Wanted: the first gear of a small drive, fixed on a brushed motor's shaft that turns at 9,600 rpm. Measure from the tip of the shaft back toward the motor.

The shaft is 2 mm, with a flat that leaves 1.6 mm across and runs back 4.7 mm. The motor's front boss ends at 5.1 mm. Gear and shaft enter the gearbox together through a 6.1 mm hole.

The mating polyamide face gear has 24 teeth, for a ratio of 3:1 at module 0.5 and 20° pressure angle. Its teeth lie between 1.6 and 2.7 mm from the shaft's tip. They rise from a face 2.8 mm off the shaft's axis to 1.65 mm off it. Stalled, the motor gives 7.25 mN m, and the gear must neither slip nor split. It runs in silicone grease. We need 40,000 a year.

A 3:1 ratio against 24 teeth means 8, which at module 0.5 is a very small gear on a 2 mm shaft. Shifting the profile out by 0.3 module thickens the roots and leaves about 0.5 mm of plastic between shaft and tooth gap.

That wall has to carry a press fit. The bore is 0.03 mm under the shaft, a strain of 0.03 / 2 = 1.5 %, which acetal bears. Behind the teeth I add a closed hub, 5.4 mm across and 1.6 long, to resist splitting. It still passes the 6.1 mm hole. The bore is D-shaped, so the flat carries the torque, and the end of the flat stops the gear at its full 4.7 mm length.

Stalled, the teeth see 7.25 / 2 = 3.6 N. Acetal also runs well on the polyamide gear. It is injection moulded, gated on the hub's back, away from the teeth.

The model, in CadQuery:

```python
"""Pinion. The flat of the motor's shaft drives it, and the flat's end stops it.

z = 0 is the hub's back, 4.7 mm from the shaft's tip; z runs toward the tip.
"""

import math
import cadquery as cq

LEAD_IN = 0.3
STAGES = ((8, 24), (9, 24), (10, 20), (9, 27))  # teeth of pinion and wheel
MODULES = (0.5, 0.5, 0.5, 0.6)  # by stage, as are teeth and shifts; this gear is the first stage's pinion
SHIFTS = (0.3, 0.3, 0.2, 0.3)
PRESSURE_ANGLE, BACKLASH, TIP_RELIEF = 20, 0.1, 0.05
PINION_FOOT, WHEEL_FOOT = 0.25, 0.45  # height of the round root, in modules
PINION_L = 4.7
PINION_GRIP = 0.03
PINION_HUB_D, PINION_HUB_L = 5.4, 1.6  # a closed ring behind the teeth
ROTOR_SHAFT_D = 2
ROTOR_FLAT = 1.6  # across the D-cut end, which is as long as the pinion


def polar(r, degrees):
    return r * math.cos(math.radians(degrees)), r * math.sin(math.radians(degrees))


def gear_outline(stage, pinion):
    """Involute teeth, the first on +x. Pinions are shifted out and wheels in; each carries half of the backlash."""
    teeth, shift = (STAGES[stage][0], SHIFTS[stage]) if pinion else (STAGES[stage][1], -SHIFTS[stage])
    module, angle = MODULES[stage], math.radians(PRESSURE_ANGLE)
    pitch_r = module * teeth / 2
    base_r, root_r = pitch_r * math.cos(angle), pitch_r - module * (1.25 - shift)
    tip_r = pitch_r + module * (1 + shift) - (TIP_RELIEF if pinion else 0)
    thickness = module * (math.pi / 2 + 2 * shift * math.tan(angle)) - BACKLASH / 2

    def flank(r, tooth, side):
        roll = math.acos(min(1, base_r / r))
        half = thickness / (2 * pitch_r) + math.tan(angle) - angle - math.tan(roll) + roll
        return polar(r, 360 * tooth / teeth + side * math.degrees(half))

    foot_r = root_r + module * (PINION_FOOT if pinion else WHEEL_FOOT)
    radii = [foot_r, *[base_r + (tip_r - base_r) * (k / 4) ** 1.5 for k in range(5)]]
    outline = cq.Workplane("XY").moveTo(*flank(foot_r, 0, -1))
    for k in range(teeth):
        outline = (
            outline.spline([flank(r, k, -1) for r in radii[1:]], includeCurrent=True)
            .lineTo(*flank(tip_r, k, 1))
            .spline([flank(r, k, 1) for r in radii[-2::-1]], includeCurrent=True)
            .threePointArc(polar(root_r, 360 * (k + 0.5) / teeth), flank(foot_r, k + 1, -1))
        )
    return outline.close()


teeth = gear_outline(0, True).extrude(PINION_L - PINION_HUB_L).translate((0, 0, PINION_HUB_L))

bore_r = (ROTOR_SHAFT_D - PINION_GRIP) / 2
flat_y = ROTOR_FLAT - (ROTOR_SHAFT_D + PINION_GRIP) / 2
flat_x = math.sqrt(bore_r**2 - flat_y**2)
bore = (
    cq.Workplane("XY")
    .moveTo(-flat_x, flat_y)
    .threePointArc((0, -bore_r), (flat_x, flat_y))
    .close()
    .extrude(PINION_L)
)

pinion = cq.Workplane("XY").circle(PINION_HUB_D / 2).extrude(PINION_HUB_L).union(teeth).cut(bore)
back = pinion.faces("<Z")
pinion = back.newObject(back.val().innerWires()).edges().chamfer(LEAD_IN / 2)

result = pinion
```
